We need the piece that holds a rear swivel caster to the frame of a small transport robot. Take the swivel axis as datum, x toward the tail and y outward.

- The caster's top plate is 90 square, with four M6 screws on a 72 square, put in from below. Its upper face must be 100 above the floor.
- The frame's base plate, mild steel, has its top at 65. It lies only inboard: its edges are at x = -56 and y = -56.
- A 20 mm square post stands on it, with its rear face at x = -63 and its middle at y = -22.
- Above 61 mm the turning caster stays within 54 of the axis.
- The skin's corner has an inside radius of 83.5 about x = 13, y = -21.

Crossing a door strip pushes the caster up with an estimated 2.2 kN. Indoor use, 600 a year.

The caster hangs outside the base plate, so the seat has to reach out from two inboard edges. I make it a small table from 4 mm S235, laser cut and bent, then welded to the frame and powder coated with it.

The top is 101 square, with its underside at 100. Two legs at right angles go down 35 to the base plate, and each props the other against tipping. They stand 59 to 63 from the axis. That clears the caster, leaves 3 mm of plate for a weld and brings one leg flat against the post, where it is welded too. A 10 mm notch where the legs would meet lets both bends be folded.

Four 8.7 holes take M6 clinch nuts, so the caster is changed from below with nobody holding a nut. The outer corner is rounded by 12 and stays about 10 inside the skin. The 2.2 kN knock is still to be tested.

CAD program (build123d, mm):

```python
"""Caster seat. Its underside is on z = 0, about the swivel's axis."""

from build123d import *

CLINCH = {3: (4.2, 6.3, 1.5), 4: (5.4, 7.9, 2), 6: (8.7, 11, 4)}  # hole, body, height
CASTER_HEIGHT = 100
CASTER_PITCH = 72
BASE_LOW = 61
BASE_THICK = 4
BASE_TOP = BASE_LOW + BASE_THICK
SEAT_THICK, SEAT_IN, SEAT_OUT, SEAT_NOTCH, SEAT_CORNER = 4, 63, 48, 10, 12
CUT = Mode.SUBTRACT


def bent(points, thickness, plane):
    """The section of a sheet with square bends, from the corners of its middle line."""
    line = [Vector(p) for p in points]
    ways = [(b - a).normalized() for a, b in zip(line, line[1:])]
    aside = [Vector(-w.Y, w.X) * thickness / 2 for w in (ways[0], *(a + b for a, b in zip(ways, ways[1:])), ways[-1])]
    with BuildSketch(plane) as section:
        Polygon(*[p - n for p, n in zip(line, aside)], *[p + n for p, n in zip(line, aside)][::-1], align=None)
        for corner, a, b in zip(line[1:], ways, ways[1:]):
            for side, radius in ((1, thickness), (-1, 2 * thickness)):
                fillet(section.vertices().sort_by_distance(corner + (b - a) * side * thickness / 2)[0], radius)
    return section.sketch


mid, leg, foot = SEAT_THICK / 2, SEAT_THICK / 2 - SEAT_IN, BASE_TOP - CASTER_HEIGHT
start = SEAT_NOTCH - SEAT_IN
with BuildPart() as seat:
    with BuildSketch() as top:
        with Locations((start, start)):
            Rectangle(SEAT_OUT - start, SEAT_OUT - start, align=Align.MIN)
        fillet(top.vertices().sort_by(Axis((0, 0, 0), (1, 1, 0)))[-1], SEAT_CORNER)
        with GridLocations(CASTER_PITCH, CASTER_PITCH, 2, 2):
            Circle(CLINCH[6][0] / 2, mode=CUT)
    extrude(amount=SEAT_THICK)
    for plane, way in ((Plane.XZ.offset(-start), (0, 1, 0)), (Plane.YZ.offset(start), (1, 0, 0))):
        extrude(bent([(start, mid), (leg, mid), (leg, foot)], SEAT_THICK, plane), amount=SEAT_OUT - start, dir=way)

result = seat.part
```
